- Upper arm of a toy robot, between a shoulder hinge and an elbow hinge that cross at right angles. Posed by hand.
- Datum: the shoulder hinge's centre; z up, y fore and aft, x sideways, in mm.
- Shoulder axis along y. Elbow axis along x, at z = -42.
- Each hinge has a journal 8 across, bearing on a band 2.2 wide in the middle. A hub 7 wide fits there, between a collar and a rubber washer, both 11 across, that are squeezed for friction.
- The shoulder ball, 17.5 in radius, has a slot 11.6 wide in y. At both ends of the 100 degree lift, the slot's edge stands 5.5 from the arm's centreline.
- The forearm's notch is 15.6 wide in x. Its edges also stand 5.5 from the centreline, at 20 and 95 degrees of bend.
- Load: 20 N from any side on the fingertips, 75 beyond the elbow, with a joint at its stop.
- 200,000 a year.

The link is a lever before it is a limb. With the elbow at its straightest, 20 N on the fingertips acts about 115 mm from the shoulder, so the section beside the shoulder eye sees 2.2 N m.

I mould it in black ABS. It parts on the middle plane, and the elbow's eye forms along the pull. The shoulder's eye lies across it, so two slides make that bore and the flats beside it.

Both eyes are 8.2 mm at the middle band and open toward their faces, for draft. The neck is 11 mm wide, to meet the stops, and broadens to 15 mm outside the ball. Long pockets from both sides leave a 2.4 mm web and three ribs, so thick plastic does not sink. The elbow end is a 22 mm drum that fills the forearm's notch as it turns.

Beside the shoulder eye the hub thins the section to 7 mm. Bending there is about 30 MPa, against a yield near 40. That is the spot to test.

The model, in FreeCAD:

```python
"""Arm link."""

import math

import FreeCAD as App
import Part
from FreeCAD import Vector


def tan(degrees):
    return math.tan(math.radians(degrees))


def rect(u0, u1, v0, v1):
    return [(u0, v0), (u1, v0), (u1, v1), (u0, v1)]


PLAY = 0.2  # at running faces
DRAFT = 0.75  # bosses, ribs and cut edges
UPPER_ARM = 42
BALL_R = 17.5
JOURNAL, BAND_W, HUB_W, COLLAR_D = 8, 2.2, 7, 11  # both friction hinges; they run on a band in the middle
LINK_SIZE, LINK_NECK, DRUM_R = (15, 11), 11, 11
LINK_STEP = (4, 0.9)  # along its edges: from the middle, deep


def spot(axis, at, level):
    """The point at that level along the axis; "at" holds the other two coordinates, in the order x, y, z."""
    i = "xyz".index(axis)
    return Vector(*at[:i], level, *at[i:])


def rod(axis, at, d, start, end, draft=0.0):
    """A round boss or hole: d across at its start, growing by the draft toward its end."""
    base, direction = spot(axis, at, start), spot(axis, (0, 0), end - start)
    height = abs(end - start)
    if not draft:
        return Part.makeCylinder(d / 2, height, base, direction)
    return Part.makeCone(d / 2, d / 2 + height * tan(draft), height, base, direction)


def grown(points, by):
    """The polygon with every side moved outward."""
    turn = math.copysign(1, sum(a[0] * b[1] - b[0] * a[1] for a, b in zip(points, [*points[1:], points[0]])))
    out = []
    for a, p, b in zip([points[-1], *points], points, [*points[1:], points[0]]):
        m, n = (Vector(q[1] - o[1], o[0] - q[0], 0).normalize() * turn for o, q in ((a, p), (p, b)))
        step = (m + n) * (by / (1 + m.dot(n)))
        out.append((p[0] + step.x, p[1] + step.y))
    return out


def ring(axis, points, level):
    """A closed outline at that level."""
    corners = [spot(axis, p, level) for p in points]
    return Part.makePolygon([*corners, corners[0]])


def stack(axis, points, steps):
    """A solid through copies of one outline; steps: (level, how far the outline has grown there)."""
    return Part.makeLoft([ring(axis, grown(points, by), level) for level, by in steps], True, True)


def slab(axis, points, start, end, draft=DRAFT):
    """A rib, pad or window: the outline at its start, growing by the draft toward its end."""
    return stack(axis, points, [(start, 0), (end, abs(end - start) * tan(draft))])


def turned(axis, at, profile):
    """A solid of revolution from (radius, level) points."""
    corners = [spot(axis, (at[0] + r, at[1]), level) for r, level in profile]
    face = Part.Face(Part.makePolygon([*corners, corners[0]]))
    return face.revolve(spot(axis, at, 0), spot(axis, (0, 0), 1), 360)


def link_eye(way):
    """Half of an eye's profile, with its lead-in."""
    r = (JOURNAL + PLAY) / 2
    return [(0, 0), (r, 0), (r, way * BAND_W / 2), (r + 0.2, way * HUB_W / 2)]


def arm_link_slides():
    """The shoulder's eye, with the flats on both sides of it."""
    return [turned("y", (0, 0), [*link_eye(way), (7.7, way * HUB_W / 2), (8.2, way * 30), (0, way * 30)]) for way in (1, -1)]


def make_arm_link():
    wide, thick = LINK_SIZE
    elbow = (0, -UPPER_ARM)
    halves = []
    for way in (1, -1):
        half = slab("x", rect(-thick / 2, thick / 2, -UPPER_ARM, -5), 0, way * wide / 2, -DRAFT)
        half = half.fuse(turned("x", elbow, [(0, 0), (DRUM_R, 0), (DRUM_R - 0.1, way * (wide / 2 - 0.8)), (DRUM_R - 0.8, way * wide / 2), (0, way * wide / 2)]))
        for side in (1, -1):
            half = half.cut(slab("x", rect(side * (thick / 2 - LINK_STEP[1]), side * thick, DRUM_R - UPPER_ARM, -BALL_R + 4), way * LINK_STEP[0], way * 9))
        half = half.cut(slab("y", [(way * LINK_NECK / 2, 0), (way * LINK_NECK / 2, -BALL_R - 0.5), (way * wide / 2, -BALL_R - 4), (way * 10, -BALL_R - 4), (way * 10, 0)], -8, 8, 0))
        for y in (-2, 2):
            half = half.cut(slab("x", rect(y - 1.1, y + 1.1, DRUM_R - UPPER_ARM + 0.5, -10.8), way * 1.2, way * 9, DRAFT))
        collar = rod("x", elbow, COLLAR_D + 1.2, 0, way * HUB_W / 2, -DRAFT)
        half = half.cut(rod("x", elbow, 2 * DRUM_R - 3.6, way * 1.2, way * 9, DRAFT).cut(collar))
        halves.append(half)
    link = halves[0].fuse(halves[1]).fuse(rod("y", (0, 0), 14.4, -HUB_W / 2, HUB_W / 2))
    for way in (1, -1):
        link = link.cut(turned("x", elbow, [*link_eye(way), (0, way * HUB_W / 2)]))
        link = link.cut(slab("x", rect(-1.9, 1.9, -9.4, -6), way * 1.2, way * 9, DRAFT))
    for slide in arm_link_slides():
        link = link.cut(slide)
    return link.removeSplitter()


result = make_arm_link()
Part.show(result)
```
